This is the left housing of a 10x50 binocular, 50,000 a year: sealed barrel (IP67), half the hinge bridge, and an anchor for 10 mm webbing, jerked with 100 N. Stations are mm forward of the eyecup. The optical axis lies 37 outboard of the hinge axis and 11 below.

On it sit the eyepiece tube (M36 x 0.75, 25.5–33), prism cage (34.4 across, seat at 41, three M2 screws at 43.5 in 3 mm heat-set inserts), sliding lens carrier (75.5–107 over its travel, 44.95 across on runners that end at 101) and objective cell (M51 x 0.75, 116–122, then O-ring and 51.45 pilot to 128).

An 8 mm axle, cross-pinned at 69 and 80.5, stays fast in this half, between the other half's knuckles (55–62.5 and 87.5–95, the latter beyond a 1 mm washer). From 95 forward a 15 mm spring seat, springs and nut ring the axle; on its rear end turns the focus wheel, 32 across (27–52.9). The fold is 37.5°, with stops that take 4 N m. A sealed 3.5 mm rod, 10.8 outboard, moves the carrier by a link dropped in from above, sweeping 80.5–91. A 1.2 mm cover is then sealed over the upper pockets (56–95.5), and an M2 plug into the fill port under the barrel (43.5).

One polycarbonate moulding with side cores gives barrel, half bridge and strap lug. Only what must be true is cut afterwards: both threads, the 45 mm guide bore, the 51.5 mm seal bore, the 3.53 mm rod bore, the holes for pins and screws, and a 7.97 mm axle bore, which is a light press.

Most of the barrel's wall is 2 to 4.5 mm thick. The bridge is 25 mm deep and would sink if solid, so pockets from above and below leave ribs and a shelf between them. The front upper pocket opens into the barrel for the link.

The knuckle fills 63 to 86.5. Above the axle the hinge face is upright and stops the opening; below, it leans 18.75°, half the fold, and stops the folding. There 4 N m becomes about 440 N, under 3 MPa.

The strap slot is 10.6 x 1.8 mm. At 100 N the bar outside it stays below 40 MPa, against about 60 for the plastic.

CAD program (CadQuery, mm):

```python
"""Left body."""

from math import asin, atan, degrees, hypot, radians, tan
import cadquery as cq

EYES_OPEN, EYES_FOLDED = 74, 63
BARREL_X, BARREL_Z = EYES_OPEN / 2, -11  # optical axis, from the hinge axis
ARM = hypot(BARREL_X, BARREL_Z)
FOLD = 2 * degrees(asin(EYES_OPEN / 2 / ARM) - asin(EYES_FOLDED / 2 / ARM))
LEFT, RIGHT = -1, 1
CLOSE = 0.03
LEAD_IN = (0.9, 1.2)  # the 20 degree mouth of a bore that a seal enters: how much wider, how deep
WHEEL_ROOM = 32.8
LUG_REAR, LUG_FRONT, LUG_Z, LUG_HEIGHT, LUG_OUT = 32, 37.5, 1.8, 14.5, 26.9
STRAP_SLOT, STRAP_OUT = (10.6, 1.8), 23.7  # for 10 mm webbing
BODY_REAR, BODY_FRONT, BODY_D = 25.5, 128, 56.2
BODY_OUTLINE = [(41.4, BODY_REAR), (53.4, 100), (BODY_D, BODY_FRONT)]
SEAT_Y, SEAT_ROUND, GUIDE_D, GUIDE_REAR, GUIDE_FRONT = 41, 0.6, 45, 73, 104.5
MOULDED_BORE = [(34.8, BODY_REAR), (34.5, 38.5, 0.8), (29, 38.5), (29, SEAT_Y), (35.8, SEAT_Y, SEAT_ROUND), (36, 47), (38.6, 48.3), (39, 54.5),
                (42.4, 57), (44.2, GUIDE_REAR), (44.6, GUIDE_FRONT), (48.6, 108), (49.6, BODY_FRONT)]
BRIDGE_REAR, BRIDGE_FRONT, DECK_Z, DECK_FALL, WALL, DRAFT = 55, 98, 14.4, 3.7, 2, 1
POCKETS = [(57.5, 66.5), (68.5, 76.5), (78.5, 94)]  # the last opens over the link
POCKET_X, SHELF_T, ROD_BOSS = (2.7, 26), 2.4, 6.6
COVER_T, COVER_LAP = 1.2, 1.5  # the cover shuts all three pockets, and makes a box of the bridge
SET_SCREW_D = 2
SET_SCREW_Y = 43.5
COLLIMATION = (90, 210, 330)
FILL_PORT = 270
INSERT_D = 3
KNUCKLE_D = 14
KNUCKLE_ROOM = 14.5
KNUCKLES = {LEFT: [(63, 86.5)], RIGHT: [(BRIDGE_REAR, 62.5), (87.5, 95)]}
THRUST_Y = {side: spans[-1][1] for side, spans in KNUCKLES.items()}
AXLE_D = 8
KNUCKLE_BORE = AXLE_D - CLOSE
DOWEL_D, DOWEL_Y = 3, (69, 80.5)
SPRING_D = 15
NUT_ROOM = SPRING_D + 0.5
NUT_ROOM_Y = THRUST_Y[RIGHT] - 0.5  # the left half stands back, so that the spring seat bears on the right knuckle alone
ROD_X = 10.8
ROD_D = 3.5
ROD_BORE = ROD_D + CLOSE
LINK_HEEL = 9
LINK_Z = (-2.5, 2.5)
LINK_GAP, LINK_SLOT_END = 0.2, 22  # the body's slot and the carrier's pocket cradle the link until the rod lifts it clear
PRISM_Y = 46
CAGE_CONE = (34.4, 31)
CONE_Y = SEAT_Y + 0.9
CAGE_SLOPE = degrees(atan((CAGE_CONE[0] - CAGE_CONE[1]) / 2 / (PRISM_Y - CONE_Y)))
CELL_REAR = 116
CELL_THREAD = 51
SEAL_BORE = 51.5
SEAL_Y = 122
TUBE_FRONT = 33
TUBE_THREAD = 36


def filled(*outline):
    """The solid that an outline of (diameter, station) sweeps about Y, filled to the axis; a third number rounds that corner."""
    points = [(0, outline[0][1]), *[(d / 2, y) for d, y, *_ in outline], (0, outline[-1][1])]
    section = cq.Sketch().polygon([*points, points[0]])
    for d, y, radius in [corner for corner in outline if len(corner) == 3]:
        section = section.vertices(cq.selectors.NearestToPointSelector((d / 2, y, 0))).fillet(radius).reset()
    return cq.Workplane("XY").placeSketch(section).revolve(360, (0, 0, 0), (0, 1, 0))


def straight(d, rear, front):
    """A cylindrical stretch of an outline."""
    return (d, rear), (d, front)


def mouth(d, y):
    """The lead-in of a bore that opens forward at station y."""
    return (d, y - LEAD_IN[1]), (d + LEAD_IN[0], y)


def drafted(profile, depth):
    """The solid that a profile sweeps along its normal, widening by the draft with sharp corners."""
    near = profile.val()
    far = near.offset2D(abs(depth) * tan(radians(DRAFT)), "intersection")[0].translate(profile.plane.zDir * depth)
    return cq.Workplane(obj=cq.Solid.makeLoft([near, far]))


def across(y, x=0, z=0):
    """The plane across the axis at station y; its own x and y are X and Z, and it looks toward the eye."""
    return cq.Workplane("XZ", origin=(x, y, z))


def radial(angle, r, y):
    """A place at radius r whose z points outward, at an angle from +X toward +Z."""
    return (cq.Location((0, 0, 0), (0, 1, 0), -angle)
            * cq.Location((r, y, 0))
            * cq.Location((0, 0, 0), (0, 1, 0), 90))


def body_radius(y):
    (rear_d, rear), (front_d, front) = BODY_OUTLINE[:2]
    return (rear_d + (front_d - rear_d) * (y - rear) / (front - rear)) / 2


ON_BARREL = (BARREL_X, 0, BARREL_Z)
DECK = cq.Location((0, 0, DECK_Z), (0, 1, 0), DECK_FALL)
COVER_Y = (POCKETS[0][0] + POCKETS[2][1]) / 2
COVER_SIZE = (POCKET_X[1] - POCKET_X[0] + 2 * COVER_LAP, POCKETS[2][1] - POCKETS[0][0] + 2 * COVER_LAP)
COVER_SEAT = DECK * cq.Location((sum(POCKET_X) / 2, COVER_Y, -COVER_T))


def barrel_form():
    """The outside of the barrel, hollowed beside the focus wheel."""
    return (
        filled(*BODY_OUTLINE).translate(ON_BARREL)
        .cut(filled((WHEEL_ROOM + 2.4, BODY_REAR), (WHEEL_ROOM + 1.8, BRIDGE_REAR)))
    )


def bridge_form():
    """Half the bridge. Its hinge side is two shoulders: the upper meets the other half when open, the lower when folded."""
    reach = BARREL_X - 4
    return (
        across(BRIDGE_FRONT)
        .polyline([(0, 0), (-BARREL_Z * tan(radians(FOLD / 2)), BARREL_Z), (reach, BARREL_Z),
                   (reach, DECK_Z - reach * tan(radians(DECK_FALL))), (0, DECK_Z)])
        .close()
        .extrude(BRIDGE_FRONT - BRIDGE_REAR)
    )


def lug_form():
    half = LUG_HEIGHT / 2
    return (
        across(LUG_FRONT, BARREL_X, BARREL_Z + LUG_Z)
        .moveTo(LUG_OUT - 1.4, -half + 0.4)
        .lineTo(18.5, -half)
        .lineTo(18.5, half)
        .lineTo(LUG_OUT - 1.4, half - 0.4)
        .threePointArc((LUG_OUT, 0), (LUG_OUT - 1.4, -half + 0.4))
        .close()
        .extrude(LUG_FRONT - LUG_REAR)
        .edges("|Y").edges(">X").fillet(0.8)
    )


def bridge_coring():
    """Pockets from above and below that leave ribs, a shelf 5.7 thick (1.8 under the link), and walls round the rod and the knuckles."""
    coring = cq.Workplane("XY")
    for rear, front in POCKETS:
        upper = (
            cq.Workplane("XY", origin=(POCKET_X[0], rear, SHELF_T / 2))
            .rect(POCKET_X[1] - POCKET_X[0], front - rear, centered=False)
        )
        lower = (
            cq.Workplane("XY", origin=(0, 0, LINK_Z[0] - WALL))
            .polyline([(6.2, rear), (BARREL_X - body_radius(rear) - 0.2, rear),
                       (BARREL_X - body_radius(front) - 0.2, front), (6.2, front)])
            .close()
        )
        coring = coring.union(drafted(upper, DECK_Z)).union(drafted(lower, BARREL_Z))
    return (
        coring
        .cut(filled(*BODY_OUTLINE).translate(ON_BARREL))
        .cut(filled(*straight(KNUCKLE_D + 3.6, BRIDGE_REAR, BRIDGE_FRONT)))
        .cut(filled(*straight(ROD_BOSS, BRIDGE_REAR, POCKETS[2][0] - 1)).translate((ROD_X, 0, 0)))
    )


def body_moulding():
    """A body as it leaves the mould, drawn right-handed; the knuckle's undersize core is left out, as the axle bore takes it in."""
    rise = 30
    front_draft = (
        cq.Workplane("YZ")
        .polyline([(BRIDGE_FRONT, BARREL_Z), (BRIDGE_FRONT + 1, BARREL_Z + rise),
                   (BRIDGE_FRONT - rise * tan(radians(DRAFT)), BARREL_Z + rise)])
        .close()
        .extrude(BARREL_X, both=True)
    )
    room = filled(*straight(KNUCKLE_ROOM, BRIDGE_REAR, NUT_ROOM_Y), *straight(NUT_ROOM, NUT_ROOM_Y, BRIDGE_FRONT))
    for span in KNUCKLES[LEFT]:
        room = room.cut(filled(*straight(2 * KNUCKLE_D, *span)))
    bridge = bridge_form().cut(front_draft).cut(bridge_coring()).cut(room)
    for span in KNUCKLES[LEFT]:
        bridge = bridge.union(filled(*straight(KNUCKLE_D, *span)))

    strap_slot = across(LUG_FRONT, BARREL_X + STRAP_OUT, BARREL_Z + LUG_Z).slot2D(*STRAP_SLOT, 90)
    link_slot = (  # the link's way into the barrel
        cq.Workplane("XY", origin=(LINK_HEEL - LINK_GAP, POCKETS[2][0], LINK_Z[0] - LINK_GAP))
        .rect(LINK_SLOT_END - LINK_HEEL + LINK_GAP, POCKETS[2][1] - POCKETS[2][0], centered=False)
    )
    cover = cq.Workplane(cq.Plane(COVER_SEAT)).box(*COVER_SIZE, 2 * COVER_T, centered=(True, True, False))
    return (
        barrel_form()
        .union(bridge)
        .union(lug_form())
        .cut(drafted(strap_slot, LUG_FRONT - LUG_REAR))
        .cut(filled(*MOULDED_BORE).translate(ON_BARREL))
        .cut(filled((ROD_BORE + LEAD_IN[0], BRIDGE_REAR), (ROD_D - 0.2, BRIDGE_REAR + 1.5), (ROD_D - 0.7, POCKETS[2][0] + 1))
             .translate((ROD_X, 0, 0)))
        .cut(drafted(link_slot, DECK_Z))
        .cut(cover)
    )


def dowel_hole(y):
    """Drilled from below, through the gap between the lower shoulders."""
    return (
        across(y)
        .polyline([(0, -KNUCKLE_D / 2), (DOWEL_D / 2, -KNUCKLE_D / 2), (DOWEL_D / 2, KNUCKLE_D / 2),
                   (0.2, KNUCKLE_D / 2 + 0.8), (0, KNUCKLE_D / 2 + 0.8)])  # the drill's point
        .close()
        .revolve(360, (0, 0, 0), (0, 1, 0))
    )


def cone_place(angle):
    """A place on the prism cage's cone, with z square to it: the axis of a collimation screw."""
    r = CAGE_CONE[0] / 2 - (SET_SCREW_Y - CONE_Y) * tan(radians(CAGE_SLOPE))
    return radial(angle, r, SET_SCREW_Y) * cq.Location((0, 0, 0), (1, 0, 0), -CAGE_SLOPE)


def barrel_drilling(place, d):
    """A hole drilled through the barrel's wall, outward from a place on the optical axis's frame."""
    return cq.Workplane(cq.Plane(cq.Location(ON_BARREL) * place)).circle(d / 2).extrude(8)


body = (
    body_moulding()
    .cut(filled(*straight(TUBE_THREAD, BODY_REAR, TUBE_FRONT + 0.5),
                *straight(TUBE_THREAD - 0.8, TUBE_FRONT + 0.5, TUBE_FRONT + 2.5)).translate(ON_BARREL))
    .cut(filled(*straight(GUIDE_D, GUIDE_REAR, GUIDE_FRONT + 1)).translate(ON_BARREL))
    .cut(filled(*straight(CELL_THREAD - 0.8, CELL_REAR - 2.5, CELL_REAR - 0.5), *straight(CELL_THREAD, CELL_REAR - 0.5, SEAL_Y),
                (SEAL_BORE, SEAL_Y), *mouth(SEAL_BORE, BODY_FRONT)).translate(ON_BARREL))
    .cut(filled(*straight(KNUCKLE_BORE, BRIDGE_REAR, BRIDGE_FRONT)))
)
for y in DOWEL_Y:
    body = body.cut(dowel_hole(y))
body = body.cut(filled(*straight(ROD_BORE, BRIDGE_REAR, POCKETS[2][0] + 1)).translate((ROD_X, 0, 0)))
for angle in COLLIMATION:
    body = body.cut(barrel_drilling(cone_place(angle), INSERT_D))
body = body.cut(barrel_drilling(radial(FILL_PORT, 17, SET_SCREW_Y), SET_SCREW_D))

result = body.mirror("YZ")
```
